- A folding drone arm carries its wiring through a hollow hinge. This part holds the loom away from metal edges that pass each other as the arm swings.
- Datum: arm axis at the hub's end face; x outward along the arm, y toward the hinge pin, z along the pin.
- Hinge pin at x = -32, y = 26. The arm folds by 90 or 116 degrees.
- Channel in the arm's knuckle: from x = -40 to -4.5. At x = -14 its floor is at y = 19.5 and its sides at z = ±19; it widens by 1 degree a side toward -x. It is open toward -y.
- The hub's edges lie at y = 0.
- Loom: about 9.5 mm across its braid, with wider plugs already on the end that is drawn through the hinge.
- Water and spray mist can enter.
- 60,000 a year.

The plugs can't pass a closed ring that grips the loom. I mould a block of EPDM rubber with a 9.4 mm bore and a 1.2 mm slit from the bore to the open side. The loom is pushed in sideways and the rubber closes round it.

The bore's middle is at y = 12.5. That keeps the loom's surface almost 8 mm from the hub's edges. It also brings the loom to 13.5 mm beside the pin instead of 26 mm on the arm's axis, so folding asks for less slack.

The block is 6 mm thick and fills the channel from side to side and down to its floor, with a few hundredths of a millimetre left for glue. At least 2.1 mm of rubber remains between bore and floor. Its sides taper by 1 degree, which lets it leave a plain two-part mould.

CAD program (build123d, mm):

```python
"""Loom guide. Glued into the knuckle's channel, it keeps the loom away from the edges that pass each other. The loom is pushed in sideways, through the slit."""

import math
from build123d import *

DRAFT = 0.6
LOOM_BORE = 9.4
SLIT_W = 1.2
LOOM_GUIDE_X, LOOM_GUIDE_Y, LOOM_GUIDE_T, CHANNEL_FLOOR, CHANNEL_HALF = -14, 12.5, 6, 19.3, 18.8


def spot(u, v, h, along):
    """A point of an outline (u, v) at h along the axis named."""
    return Vector(*{"z": (u, v, h), "y": (u, h, v), "x": (h, u, v)}[along])


def oblong(u0, u1, v0, v1):
    return [(u0, v0), (u1, v0), (u1, v1), (u0, v1)]


def outline(points, radii, h, inset=0, along="z"):
    """An anticlockwise polygon with rounded corners, drawn in by inset."""
    corners = []
    for k, point in enumerate(points):
        p, r = Vector(*point), radii[k] if isinstance(radii, list) else radii
        come, go = (p - Vector(*points[k - 1])).normalized(), (Vector(*points[(k + 1) % len(points)]) - p).normalized()
        turn = math.atan2(come.cross(go).Z, come.dot(go))
        inward = Vector(-come.Y - go.Y, come.X + go.X).normalized()
        p += inward * (inset / math.cos(turn / 2))
        r = max(r - math.copysign(1, turn) * inset, 0.4) if r else 0
        run = r * abs(math.tan(turn / 2))
        crown = p + inward * math.copysign(r / math.cos(turn / 2) - r, turn)
        corners.append([spot(q.X, q.Y, h, along) for q in ((p - come * run, crown, p + go * run) if r else (p,))])
    edges = []
    for corner, following in zip(corners, corners[1:] + corners[:1]):
        if len(corner) == 3:
            edges.append(Edge.make_three_point_arc(*corner))
        edges.append(Edge.make_line(corner[-1], following[0]))
    return Wire(edges)


def edges_at(shape, h, along="z"):
    """The edges that lie in the plane at h."""
    return [e for e in shape.edges() if all(abs((e @ t).dot(spot(0, 0, 1, along)) - h) < 1e-4 for t in (0, 0.5, 1))]


def stack(levels, along="z", first=0, last=0):
    """A ruled loft through levels (h, points, radii, inset); first and last round the edges of its ends."""
    solid = Solid.make_loft([outline(points, radii, h, inset, along) for h, points, radii, inset in levels], ruled=True)
    for radius, level in ((first, levels[0]), (last, levels[-1])):
        if radius > 0:
            solid = solid.fillet(radius, edges_at(solid, level[0], along))
    return solid


def drafted(points, radii, h0, h1, draft=DRAFT, along="z", last=0, inset=0):
    """An extrusion from h0 to h1 that narrows by its draft."""
    return stack([(h0, points, radii, inset), (h1, points, radii, inset + abs(h1 - h0) * math.tan(math.radians(draft)))], along, last=last)


def peg(d, h0, h1, u=0, v=0, draft=0, along="z"):
    """A round boss or hole, d across at h0, that narrows by its draft toward h1."""
    plane, length = Plane(spot(u, v, h0, along), z_dir=spot(0, 0, h1 - h0, along)), abs(h1 - h0)
    if draft:
        return Solid.make_cone(d / 2, d / 2 - length * math.tan(math.radians(draft)), length, plane)
    return Solid.make_cylinder(d / 2, length, plane)


back, front = LOOM_GUIDE_X - LOOM_GUIDE_T / 2, LOOM_GUIDE_X + LOOM_GUIDE_T / 2
with BuildPart() as guide:
    add(drafted(oblong(5.6, CHANNEL_FLOOR, -CHANNEL_HALF, CHANNEL_HALF), 1.5, back, front, 1, "x", inset=-0.18))
    add([peg(LOOM_BORE, back, front, LOOM_GUIDE_Y, 0, -DRAFT, "x"), drafted(oblong(0, LOOM_GUIDE_Y, -SLIT_W / 2, SLIT_W / 2), 0, back, front, -DRAFT, "x")], mode=Mode.SUBTRACT)

result = guide.part
```
